A heavy rack door rests on a castor under its bottom member, a steel tube 100 wide, 50 high and 4 mm thick. The castor's M16 stem goes up through the tube and is held on top by a nut on a 30 mm washer. Tightening that nut would squeeze the hollow tube flat, and your part must prevent that.

With a full drawer on the door, the castor pushes up with 13 kN. You may choose the hole in the tube to suit. The door is welded and painted after your part goes in. Two doors a cell, 60 pieces a year.

A short piece of thick tube round the stem carries the nut's clamping force and the castor's push past the thin walls. Stock tube of 26.9 x 5 in S235 has a nominal bore of 16.9, which passes the M16 stem. Such tube may be 0.5 off in diameter and in wall, which can close the bore to 15.4, so a 17 mm drill is run through any piece that is tight.

Its section is 344 mm², so 13 kN presses it with 38 MPa and leaves plenty for the clamping force. The 30 mm washer covers its whole end.

It is sawn to exactly 50, so that its ends are flush with the member's faces. A 27 mm hole through both walls is drawn for it, but the tube may measure up to 27.4, so the hole must be 27.5 to let it slide in from below. It is welded there at both ends.

Both outer edges have a 3 mm chamfer, which is filled with weld and ground flush. Square ends would leave no room for those welds: they would stand proud under the washer and the castor's head, and ground flush they would hold next to nothing. With the chamfer each weld grips 3 of the wall's 4 mm, and either one alone would bear the 13 kN at 50 MPa.

The part in build123d (millimetres):

```python
"""Castor sleeve."""

from build123d import *

UP = Vector(0, 0, 1)
DOOR_TUBE = (100, 50, 4)
CASTOR_SLEEVE = (26.9, 5)
WELD_CHAMFER = 3  # filled with weld and ground flush


def facing(point, way, x_dir=None):
    """The place at a point whose z axis looks that way."""
    return Plane(origin=point, x_dir=x_dir, z_dir=way).location


def boss(points, way, d, length, mode=Mode.ADD):
    with Locations(*[facing(p, way) for p in points]):
        Cylinder(d / 2, length, align=(Align.CENTER, Align.CENTER, Align.MIN), mode=mode)


def drill(points, way, d, depth):
    boss(points, way, d, depth, Mode.SUBTRACT)


def ring(d, bore, length, z=0):
    boss([(0, 0, z)], UP, d, length)
    drill([(0, 0, z)], UP, bore, length)


d, wall = CASTOR_SLEEVE
with BuildPart() as sleeve:
    ring(d, d - 2 * wall, DOOR_TUBE[1])
    chamfer(sleeve.edges().filter_by(GeomType.CIRCLE).group_by(SortBy.RADIUS)[-1], WELD_CHAMFER)  # the outer edges

result = sleeve.part
```
